- One bearing is to serve two joints of a model loader's lift linkage.
- Pin in both: steel, 3.94 mm.
- Joint A: a solid steel link, 13.5 mm wide, with a 6 mm reamed bore.
- Joint B: a hollow arm, 11.5 mm over its outer faces, with 6 mm reamed holes in both walls and an 8 mm gap between them. It swings in a fork 12 mm wide, so nothing may stand out from the arm by more than the play.
- Motion: slow swings of up to 50 degrees.
- Load: about 160 N across the pin.
- Environment: fine sand and damp, with a drop of oil at service. The workshop must be able to renew the bearing with a small press.
- Number: 1,200 a year.

Slow swings under a modest load suit a plain bearing. Brass C360 runs well on a steel pin with little oil, wears before the pin does, and turns quickly from bar in one chucking.

The hollow arm sets the length. At 11.5 mm the bush is flush with both outer faces and bridges the gap between the walls. In the solid link the same bush sits 1 mm below each face, so one part serves both joints.

Pressure is low: 160 / (4 x 11.5) = 3.5 N/mm². The 4 mm bore has 0.06 mm of play on the pin before the bush is pressed in. The 0.03 mm of interference then closes the bore by about 0.02 to 0.03 mm, so 0.03 to 0.04 mm is left, still a free fit for slow swings. The outside is 6.03 mm, a light press fit in the reamed holes, and its 0.3 mm chamfers guide it in. A plain sleeve without a flange can be pushed out from either side.

The model, in FreeCAD:

```python
"""Long bush."""

import FreeCAD as App
import Part
from FreeCAD import Vector

PRESS = 0.03  # on a bush that is pressed in

BIG_PIN = 4
ARM_IN = 37
ARM_OUT = 48
DOUBLER_T = 0.5
ARM_SKIN = ARM_OUT + DOUBLER_T
BUSH_D = 6


def turned(profile):
    """Revolves a half section of (radius, z) corners about z."""
    points = [Vector(x, 0, z) for x, z in profile]
    section = Part.Face(Part.makePolygon(points + points[:1]))
    return section.revolve(Vector(0, 0, 0), Vector(0, 0, 1), 360)


LONG_BUSH = ARM_SKIN - ARM_IN
outside = BUSH_D + PRESS
bore = BIG_PIN
length = LONG_BUSH
edge = 0.3

r, b = outside / 2, bore / 2
sleeve = turned([(b, 0), (r - edge, 0), (r, edge), (r, length - edge), (r - edge, length), (b, length)])

result = sleeve
Part.show(result)
```
